This part hangs over the melt in a silicon crystal puller and keeps the heater's radiation off the growing crystal, which is 300 mm across. It also holds a felt filling and an inner liner, together about 35 kg.

Heights are from the underside of the steel carrier ring, in the growing position:
- The carrier is 30 mm thick with a 930 mm bore. The shield hangs in it and is lifted out upward.
- From 0 to 100 mm below, it passes a 900 mm opening in the insulation.
- The crucible, 886 mm inside, turns round it and rises until its rim is 130 mm below.
- The melt's surface is 640 mm below.
- The felt's outside is stepped: 560 mm across from 554 mm below, 680 from 490, 710 from 420, 760 from 280 and 796 from 170 up to 80.
- The liner's foot, 400 to 422 mm across, stands 578 mm below.

Argon flows down past the crystal. Expect up to 1,600 °C and silicon monoxide. Yearly need: 200.

Graphite keeps its strength at 1,600 °C and can be turned from an isostatic ring. A silicon carbide coating, still to be specified, protects it from the silicon monoxide.

The shield hangs by a flange 990 mm across and 20 mm thick, which rests on the carrier. The neck below it is 926 mm, 2 mm clear all round. Steel expands more than graphite, so that gap grows with heat.

Outside, the cone starts at 880 mm, which leaves 10 mm in the insulation's opening. It has to taper: a straight wall would pass the turning crucible with only 3 mm to spare. As drawn, 25 mm remain at the crucible's highest rim.

The wall is about 12 mm thick and just clears the felt's steps. Near the bottom it turns inward and forms two ledges, one for the felt and a lower one for the liner. The lip ends in a 370 mm bore, so argon has 35 mm round the crystal. Its underside is 590 mm down, 50 mm above the melt.

CAD program (build123d, mm):

```python
"""Heat shield."""

from build123d import *

CARRIER_T = 30
CARRIER_BORE = 930
SHIELD_FELT = ((560, 490, -554, -490), (680, 530, -490, -420), (710, 620, -420, -280), (760, 690, -280, -170), (796, 750, -170, -80))


def outline(*corners):
    """A polygon; a third number rounds that corner."""
    points = [c[:2] for c in corners]
    clockwise = sum(p[0] * q[1] - q[0] * p[1] for p, q in zip(points, points[1:] + points[:1])) < 0
    with BuildSketch(mode=Mode.PRIVATE) as sketch:
        Polygon(*(points[::-1] if clockwise else points), align=None)
        for u, v, radius in (c for c in corners if len(c) == 3):
            fillet(sketch.vertices().sort_by_distance((u, v, 0))[0], radius)
    return sketch.sketch


def turned(*profile, mode=Mode.ADD):
    """Revolves a profile of (r, z) about z."""
    revolve(Plane.XZ * outline(*profile), Axis.Z, mode=mode)


ledge, neck, top = SHIELD_FELT[0][2], CARRIER_BORE / 2 - 2, CARRIER_T + 20
with BuildPart() as part:
    turned((185, -590), (240, -590, 30), (350, -530, 40), (440, 0), (neck, 0), (neck, CARRIER_T), (neck + 32, CARRIER_T), (neck + 32, top),
           (446, top), (446, 35), (428, 35), (428, 0), (339, -522, 28), (282, ledge), (237, ledge), (237, -578), (185, -578))

result = part.part
```
